- Closes the front of a control cabinet, 800 wide and 590 high; 30 a year. Dusty welding shop.
- Datum: the middle of the cabinet's front; x to the right, y up.
- A rim, 756 x 546 outside, stands 20 mm forward of the front sheet. The door lands on it and should cover its sides.
- Two hinges at y = -185 and 185. Their 16 mm wide leaves are welded to an upright face at x = 400.
- Lock at x = -290: a 22 mm hole at y = 60 and M4 screws at y = 14 and -86.
- Earth stud M6 at x = 320, y = -200.
- A stay, its lug welded on inside near x = 200, y = 239, stops the door at 105°. A 100 N push at the lock then pulls it with about 410 N.

The door must be stiff enough to carry a lock at one edge and hinges at the other, yet light to swing. A shallow tray does this: 1.5 mm DC01, 800 x 586, with 20 mm flanges on all four sides. It weighs about 6 kg.

The face lands on the rim, and the flanges reach back round it to 1.5 mm from the cabinet's front sheet. Dust therefore has to turn a corner to get in. The right flange lies at x = 400 and is deep enough for the 16 mm hinge leaves. In height the tray leaves 2 mm at top and bottom.

The flanges stop 3.5 mm short of each corner, so all four fold from one laser-cut blank without corner welds. The lock's hole and its two screw holes, and the one for the earth stud, are cut in the same pass.

The part in build123d (millimetres):

```python
"""Door. A tray with four flanges toward -z; its face is z = 0."""

from build123d import *

CLEAR = {4: 4.5, 5: 5.5, 6: 6.6, 8: 9, 10: 11, 12: 13.5, 16: 17.5, 24: 25}
CAB_W = 800
CAB_H = 590
CAB_T = 1.5
CAB_R = 1.5
LIP = 20
DOOR_STUD_AT = (320, -200)
DOOR_H = CAB_H - 4
DOOR_D = LIP
LOCK_X = -290
LOCK_Z = 289
LOCK_PIVOT = 66
LOCK_HOLES = (-80, 20)
LOCK_HOLE_D = 22
TOP = (Align.CENTER, Align.CENTER, Align.MAX)


def hole(d, depth, lead_in=0):
    """A hole down from each current location."""
    Cylinder(d / 2, depth, align=TOP, mode=Mode.SUBTRACT)
    if lead_in:
        Cone(d / 2, d / 2 + lead_in, lead_in, align=TOP, mode=Mode.SUBTRACT)


def channel(w, h, t, r):
    """The section of a sheet folded to a U, open toward +y."""
    with BuildSketch() as section:
        with Locations((0, h)):
            RectangleRounded(w, 2 * h, r + t)
            RectangleRounded(w - 2 * t, 2 * (h - t), r, mode=Mode.SUBTRACT)
            Rectangle(w, h, align=(Align.CENTER, Align.MIN), mode=Mode.SUBTRACT)
    return section.sketch


LOCK_Y = LOCK_Z - CAB_H / 2
DOOR_HOLES = [(LOCK_HOLE_D, [(LOCK_X, LOCK_Y + LOCK_PIVOT)]), (CLEAR[4], [(LOCK_X, LOCK_Y + y) for y in LOCK_HOLES]), (6, [DOOR_STUD_AT])]
DOOR_NOTCH = CAB_R + CAB_T + 0.5

with BuildPart() as part:
    extrude(Plane((0, 0, 0), x_dir=(1, 0, 0), z_dir=(0, 1, 0)) * channel(CAB_W, DOOR_D, CAB_T, CAB_R), DOOR_H / 2 - DOOR_NOTCH, both=True)
    extrude(Plane((0, 0, 0), x_dir=(0, -1, 0), z_dir=(1, 0, 0)) * channel(DOOR_H, DOOR_D, CAB_T, CAB_R), CAB_W / 2 - DOOR_NOTCH, both=True)
    for d, places in DOOR_HOLES:
        with Locations(*places):
            hole(d, CAB_T)

result = part.part
```
